- One of two facing contact jaws that grip a fuse's round end. The fuse is pushed in from above and pulled out by hand.
- Datum: centre of the clip, on the plate's seat; X towards this jaw, Z up.
- Ferrule: 76.2 mm, axis along Y at Z 66.5. No more than 40 mm of its length is free.
- The foot lies on a 1.5 mm spring, under two M6 screws at X 16.5, Y ±9.5.
- That spring's leg presses from behind, just below the ferrule's axis.
- A wall with its face at X 58, from the seat up to Z 14, can prop the jaw.
- 40 A, with at least 40 N on the ferrule. The throat should be 3 to 10 mm narrower than the ferrule.
- Outdoors, greased; 2,000 a year.

The jaw is contact, latch and lead-in at once, so it is one strip bent through all three. Spring-temper phosphor bronze, 1.3 × 38.1 mm, carries 40 A at 0.8 A/mm² and still flexes. It is laser-cut, braked, rolled and silvered.

The seat follows the ferrule from 45° below its widest point to 20° above. With the fuse home, that closes the throat to 68.9 mm, 7.3 mm under the ferrule, so each jaw gives 3.7 mm more as the fuse leaves.

Above the seat the strip turns outwards in a loop of 10.5 mm inside radius, which leads the ferrule in. Its tail runs down behind the wall and bears there 5 mm above the plate's seat. The jaw is thus held at both ends. Made in the shape in which it sits, 0.03 mm clear of the ferrule, it would not press by itself at all. So it is bent further: 91.5° instead of 90° at the root, 42.5° instead of 40° at the kink, and 69° instead of 65° along the seat, which keeps its length and so has an inside radius of 35.9 mm until the ferrule opens it. It presses with about 25 N, and the spring behind it, whose legs are bent 3.5° inwards, adds about 35 N, which covers the 40 N. The free tail ends about 4 mm too far out, and is sprung in behind the wall by hand. That opens the empty clip's throat from 55 mm to about 56 mm, so each jaw gives 10 mm as the fuse goes in; the 3 to 10 mm is kept only with the fuse home.

At the bottom, an upturned toe stops the ferrule when it is home. The inside bends of 3.9 mm are three thicknesses, safe for hard strip. Two 1.5 mm slits divide the loop into three.

The part in CadQuery (millimetres):

```python
"""Jaw as it is made, bent further than it sits on the ferrule. Z counts from 26 mm below the plate's seat."""

import math

import cadquery as cq

FERRULE_D = 76.2
M6, M8, M12 = 6, 8, 12
CLEAR = {M6: 6.6, M8: 9, M12: 14}
DECK_TOP = 26
SCREW_PITCH = (33, 19)
BARREL_H = 92.5
JAW_W, JAW_T, JAW_R, JAW_FLAT, LOOP_R, TAIL_GAP = 38.1, 1.3, 3.9, 2, 10.5, 5
SEAT_R, SEAT_FROM, SEAT_TO = FERRULE_D / 2 + 0.03, -45, 20  # the seat leaves room for the silver on both faces
KINK, KINK_L, TOE_X, TOE_TOP = 40, 9, 4, 54.5  # the upturned toe stops the fuse
SLIT_W, SLIT_RUNOUT = 1.5, 2.5
# Degrees that each is bent further than it sits, so that the jaw presses on the ferrule
ROOT_PRELOAD, KINK_PRELOAD, SEAT_PRELOAD = 1.5, 2.5, 4
BACK_T = 1.5
JAW_H = DECK_TOP + BACK_T


def polar(centre, angle, out, along=0):
    """The point `out` from the centre at an angle, then `along` square to that."""
    c, s = math.cos(math.radians(angle)), math.sin(math.radians(angle))
    return (centre[0] + out * c - along * s, centre[1] + out * s + along * c)


SEAT = (0, BARREL_H)
LOOP = polar(SEAT, SEAT_TO, SEAT_R + JAW_T + LOOP_R, JAW_FLAT)  # with the fuse home
TAIL_L = LOOP[1] - DECK_TOP - TAIL_GAP


def bend_further(bends, k, angle):
    """Bend k goes on by an angle, and turns all that follow it about its centre."""
    pivot, radius, a, b = bends[k]
    turned = [
        (polar(pivot, angle, x - pivot[0], z - pivot[1]), r, start + angle, end + angle)
        for (x, z), r, start, end in bends[k + 1 :]
    ]
    return bends[:k] + [(pivot, radius, a, b + angle)] + turned


def jaw_bends():
    """Bends of a jaw's middle line as made, toe to loop: centre, radius, from and to angle."""
    r = JAW_R + JAW_T / 2
    heel = polar(SEAT, SEAT_FROM, SEAT_R + JAW_T + JAW_R, -JAW_FLAT)
    kink = polar(heel, 180 + KINK, 2 * r, KINK_L)
    foot_z = JAW_H + JAW_T + JAW_R
    # the seat keeps its length, so it is rolled tighter than the ferrule
    seat_to = SEAT_TO + SEAT_PRELOAD
    seat_r = (SEAT_R + JAW_T / 2) * (SEAT_TO - SEAT_FROM) / (seat_to - SEAT_FROM)
    seat = polar(SEAT, SEAT_FROM, SEAT_R + JAW_T / 2 - seat_r)
    loop = polar(seat, seat_to, seat_r + JAW_T / 2 + LOOP_R, JAW_FLAT)
    bends = [
        ((TOE_X + r, foot_z), r, -180, -90),
        ((kink[0], foot_z), r, -90, 0),
        (kink, r, 0, KINK),
        (heel, r, 180 + KINK, 180 + SEAT_FROM),
        (seat, seat_r, SEAT_FROM, seat_to),
        (loop, LOOP_R + JAW_T / 2, 180 + seat_to, SEAT_PRELOAD),
    ]
    bends = bend_further(bends, 2, KINK_PRELOAD)
    return bend_further(bends, 1, ROOT_PRELOAD)


def band(bends, thickness):
    """The section of a strip of even thickness about its middle line."""
    t = thickness / 2
    loop, loop_r, _, lean = bends[-1]
    tail = [polar(loop, lean, loop_r + side, -TAIL_L) for side in (-t, t)]
    section = cq.Workplane("XZ").moveTo(TOE_X - t, TOE_TOP)
    for centre, radius, a, b in bends:
        r = radius + math.copysign(t, b - a)
        section = section.lineTo(*polar(centre, a, r)).threePointArc(
            polar(centre, (a + b) / 2, r), polar(centre, b, r)
        )
    section = section.lineTo(*tail[0]).lineTo(*tail[1])
    for centre, radius, a, b in reversed(bends):
        r = radius - math.copysign(t, b - a)
        section = section.lineTo(*polar(centre, b, r)).threePointArc(
            polar(centre, (a + b) / 2, r), polar(centre, a, r)
        )
    return section.lineTo(TOE_X + t, TOE_TOP).close()


made_bends = jaw_bends()
jaw = band(made_bends, JAW_T).extrude(JAW_W / 2, both=True)

# two slits make three fingers, and lean with the loop
(loop_x, loop_z), _, _, loop_lean = made_bends[-1]
slits = (
    cq.Workplane("XY", origin=(loop_x, 0, loop_z - SLIT_RUNOUT))
    .rarray(1, JAW_W / 3, 1, 2)
    .box(3 * LOOP_R, SLIT_W, 2 * LOOP_R, centered=(True, True, False))
    .rotate((loop_x, 0, loop_z), (loop_x, -1, loop_z), loop_lean)
)
screw_holes = (
    cq.Workplane("XY", origin=(SCREW_PITCH[0] / 2, 0, JAW_H))
    .rarray(1, SCREW_PITCH[1], 1, 2)
    .circle(CLEAR[M6] / 2)
    .extrude(JAW_T)
)

result = jaw.cut(slits).cut(screw_holes)
```
